- Underside of a stacker's control box, with an opening for service.
- Datum: middle of the box's lower back edge, x toward the nose.
- The shell that it is welded into is 536 mm wide inside and reaches x = 353, with front corners of 78 mm radius. Its lower edge is level to x = 140, then rises at 40°.
- The box's back plate lies on top of the level part and has M4 threads at x = 21, y = 0 and ±180.
- A hatch, 470 x 226 mm, covers the opening. It has four M4 screws on 260 x 192 mm, centred 135 mm up the slope, and is opened from below.
- A cable gland, M16, points down at x = 50, near one side.
- Hands reach through the opening. 150 boxes a year.

The shell's lower edge has one kink, so the floor is one 3 mm DC01 sheet with one 40° bend, laser-cut and welded in.

The shell's front corners are upright cylinders, and the slope cuts them at an angle. The sheet's corners are therefore quarter ellipses, 78 mm across and 78/cos 40° = 102 mm along the slope. Plain round corners of 78 mm would overlap the shell by up to 5 mm, and the sheet would not go in.

The opening is 410 x 164 mm with 20 mm corners, which leaves the hatch an overlap of about 30 mm all round. Four 5.4 mm holes take clinch nuts, since 3 mm sheet gives an M4 thread that is opened often too little depth.

The level part has three 4.5 mm holes for the screws into the back plate, and a 16.3 mm hole for the gland. The edges that hands meet from below are ground before coating.

The model, in FreeCAD:

```python
"""Box floor. The origin is the brief's datum, but x runs away from the nose here, so the floor lies at negative x."""

import math
import FreeCAD as App
import Part
from FreeCAD import Vector

THIN, SHEET = 3, 2
CLINCH_HOLE = 5.4
BOX_DEPTH = 355
BOX_HALF = 270
BOX_CORNER = 80
BOX_FLAT = 140
BOX_SLOPE = 40
LIP_SCREW_X = -21
LIP_SCREW_Y = (-180, 0, 180)
GLAND_AT = (-50, -243)
HATCH_MIDDLE = 135
HATCH_SCREWS = [(u, v) for u in (-130, 130) for v in (-96, 96)]
Y = Vector(0, 1, 0)
Z = Vector(0, 0, 1)
CLEAR = {3: 3.4, 4: 4.5, 5: 5.5, 6: 6.6, 8: 9, 10: 11, 12: 13.5, 16: 17.5}


def sin(angle):
    return math.sin(math.radians(angle))


def cos(angle):
    return math.cos(math.radians(angle))


def tan(angle):
    return math.tan(math.radians(angle))


def pegs(d, spots, length, z=0):
    """Cylinders that stand at height z."""
    return [Part.makeCylinder(d / 2, length, Vector(u, v, z)) for u, v in spots]


# Outer face of the slope: x across the box, y up the slope, z out of the box
up_slope = Vector(-cos(BOX_SLOPE), 0, sin(BOX_SLOPE))
SLOPE = App.Placement(
    Vector(-BOX_FLAT, 0, 0) + up_slope * HATCH_MIDDLE,
    App.Rotation(Vector(0, -1, 0), up_slope, Vector(-sin(BOX_SLOPE), 0, -cos(BOX_SLOPE)), "ZXY"),
)
LIP_SCREWS = [(LIP_SCREW_X, y) for y in LIP_SCREW_Y]

y, r, setback = BOX_HALF - SHEET, BOX_CORNER - SHEET, 2 * THIN * tan(BOX_SLOPE / 2)
edge, length = setback - BOX_FLAT, (BOX_DEPTH - SHEET - BOX_FLAT) / cos(BOX_SLOPE) - setback

flat = Part.makeBox(-edge, 2 * y, THIN, Vector(edge, -y, 0))

# Bend
hinge = Vector(edge, 0, 2 * THIN)
section = Part.Face(Part.makePolygon([
    Vector(edge, -y, THIN),
    Vector(edge, y, THIN),
    Vector(edge, y, 0),
    Vector(edge, -y, 0),
    Vector(edge, -y, THIN),
]))
bend = section.revolve(hinge, Y, BOX_SLOPE)

# Ramp, drawn flat and then folded up; its corners are elliptical, so that they are round in plan
end = edge - length
shoulder = end + r / cos(BOX_SLOPE)
right = Part.Ellipse(Vector(end, y - r, 0), Vector(shoulder, y, 0), Vector(shoulder, y - r, 0))
left = Part.Ellipse(Vector(end, r - y, 0), Vector(shoulder, -y, 0), Vector(shoulder, r - y, 0))
ramp = Part.Wire([
    Part.makeLine(Vector(edge, -y, 0), Vector(edge, y, 0)),
    Part.makeLine(Vector(edge, y, 0), Vector(shoulder, y, 0)),
    Part.ArcOfEllipse(right, 0, math.pi / 2).toShape(),
    Part.makeLine(Vector(end, y - r, 0), Vector(end, r - y, 0)),
    Part.ArcOfEllipse(left, 0, math.pi / 2).toShape(),
    Part.makeLine(Vector(shoulder, -y, 0), Vector(edge, -y, 0)),
])
leg = Part.Face(ramp).extrude(Z * THIN)
leg.rotate(hinge, Y, BOX_SLOPE)

floor = flat.multiFuse([bend, leg]).removeSplitter()

# Hatch opening and its screws
hatch = Part.makeBox(410, 164, THIN, Vector(-205, -82, -THIN))
hatch = hatch.makeFillet(20, [e for e in hatch.Edges if abs(e.Length - THIN) < 1e-6])
slope_cuts = [hatch] + pegs(CLINCH_HOLE, HATCH_SCREWS, THIN, -THIN)
floor = floor.cut([s.transformed(SLOPE.toMatrix()) for s in slope_cuts])

floor = floor.cut(pegs(CLEAR[4], LIP_SCREWS, THIN) + pegs(16.3, [GLAND_AT], THIN))

result = floor.removeSplitter()
Part.show(result)
```
